Play in a hand-set cross slide is taken up by this piece, which lies between a fixed steel dovetail and the saddle that slides on it. The dovetail has 60 degree flanks, is 54 mm wide at the root and 9 mm high; the saddle is 84 mm long, and its groove leaves 5.64 mm, measured horizontally, beside one flank and 9.5 mm of height. Three horizontal M5 screws reach it from the saddle, 4.5 mm above the root, at mid-length and 25 mm to each side: the outer two set the play, the middle one locks the slide against the drag of a squeegee that presses down with 30 N, and the piece must travel with the saddle (200 a year).

This piece rubs on steel and is pressed by screws, so I choose brass C360. Drawn gib strip already has the slanted section; it only needs sawing to the saddle's 84 mm and three pockets.

The strip is 5 mm thick horizontally. In the 5.64 mm gap that leaves about 0.6 mm for the screws to take up. It is 9 mm high under a 9.5 mm roof, so it can't jam there.

The screws come in horizontally, but the gib's back leans at 60 degrees. On the bare slope their tips would slide and push the gib up or down. Each therefore gets a 6 mm pocket with an upright floor, 2 mm deep at its centre. The tip bears square on the floor, and the pocket's wall makes the gib move with the saddle.

CAD program (build123d, mm):

```python
"""Cross gib."""

import math
from build123d import *

RUN = 0.04  # running play, drawn between the dovetail's flank and the gib
DOVETAIL_ANGLE = 60
FLANK = 1 / math.tan(math.radians(DOVETAIL_ANGLE))
LAND, WAY_ROOF = 1, 0.5  # blunted edges, and room over a way
GIB_T = 5
GIB_POCKET_D, GIB_POCKET = 6, 2  # the screw tips keep the gib from creeping
CROSS_ROOT, CROSS_H = 54, 9
SADDLE_W = 84
CROSS_GIB_SCREWS = (-25, 25)
CROSS_GIB_Z = 4.5
CROSS_GIB_HOLES = (CROSS_GIB_SCREWS[0], 0, CROSS_GIB_SCREWS[1])
DOWN = (Align.CENTER, Align.CENTER, Align.MAX)
EAST = (1, 0, 0)


def facing(normal, points):
    """Places with their z along the normal: here on the pockets' floors, pointing into the gib, so that the cuts run out through its back."""
    return Locations(*[Plane(point, z_dir=normal) for point in points])


def drilled(d, depth):
    Cylinder(d / 2, depth, align=DOWN, mode=Mode.SUBTRACT)


def outline(points, plane=Plane.XZ):
    """A sketch through corners (u, v), or (u, v, radius) where one is rounded."""
    with BuildSketch(plane) as sketch:
        with BuildLine():
            Polyline(*[p[:2] for p in points], close=True)
        make_face()
        for u, v, radius in [p for p in points if len(p) > 2]:
            fillet(sketch.vertices().sort_by_distance((u, v, 0))[0], radius)
    return sketch.sketch


def gib_section(root, height):
    inner, outer, low = root / 2 + RUN, root / 2 + RUN + GIB_T, WAY_ROOF / 2
    high = height + low
    return [(-inner - (low + LAND) * FLANK, low), (-inner - (low + LAND) * FLANK, low + LAND), (-inner - high * FLANK, high),
            (-outer - (high - LAND) * FLANK, high), (-outer - (high - LAND) * FLANK, high - LAND), (-outer - low * FLANK, low)]


def gib_floor(root, z):
    """From the middle of a way to where a gib screw bears."""
    return root / 2 + RUN + GIB_T + z * FLANK - GIB_POCKET


with BuildPart() as gib:
    extrude(outline(gib_section(CROSS_ROOT, CROSS_H)), SADDLE_W / 2, both=True)
    with facing(EAST, [(-gib_floor(CROSS_ROOT, CROSS_GIB_Z), y, CROSS_GIB_Z) for y in CROSS_GIB_HOLES]):
        drilled(GIB_POCKET_D, GIB_T)

result = gib.part
```
